A robot's lower arm is a plate box that must pass its load into a round reducer output. The barrel is the joint between them. Distances run along its axis, from the box's outer face.

- Box: 250 mm deep, 150 mm wide; its four walls are cut to fit the barrel and welded round it.
- Web: a disc that screws to the reducer. Its Ø264 rim lies on the barrel's end at 188 mm, with a weld outside it. Its spigot is turned to suit the bore.
- Twenty-one M16 cap screws, the outermost on Ø210, go in from the box's outer side. Their heads are Ø24.
- Moment: 9,650 N m in every cycle, 12,250 N m at the drive's peak.
- Stress range at the wall welds: 74 MPa at most.
- Yearly need: 200.

Screw access keeps one end open, so nothing but the barrel's own wall holds it round where the box pulls on it. That calls for thick tube: 280 mm outside with a 14 mm wall, in S355. It is sawn to length and needs no other work before welding.

The 280 mm outside is wider than the 250 mm box, so the walls land on the barrel's flanks. The 252 mm bore passes the screw heads, which span 234 mm, with 9 mm to spare all round.

The web's rim rests on the inner 6 mm of the end face. The outer 8 mm stays free as a ledge for the weld.

Length is 192 mm: 188 mm to the web, and 4 mm proud of the box's outer face for the weld there. The stress range at the wall welds is estimated at 69 MPa, close to the limit, and must be tested.

The model, in CadQuery:

```python
"""Shoulder barrel. Z runs along its axis toward the web, from the open end, which stands 4 mm outside the box's outer face."""

import cadquery as cq

SPOT_FACE = 2
SHOULDER_RV_Z1 = 123
SEAT_DEPTH = 4
UPRIGHT_Y = 45
LOWER_W = 150
LOWER_Y = -195
BARREL_PROUD = 4
BARREL_D, BARREL_WALL = 280, 14  # open at one end: the wall alone keeps it round under the arm's plates
WEB_PROUD = 10
SHOULDER_FACE_Y = UPRIGHT_Y + SPOT_FACE - SHOULDER_RV_Z1
LOWER_NEAR_Y = LOWER_Y - LOWER_W / 2 - BARREL_PROUD
SHOULDER_BARREL_L = SHOULDER_FACE_Y + SEAT_DEPTH - WEB_PROUD - LOWER_NEAR_Y

result = (
    cq.Workplane("XY")
    .circle(BARREL_D / 2)
    .circle(BARREL_D / 2 - BARREL_WALL)
    .extrude(SHOULDER_BARREL_L)
)
```
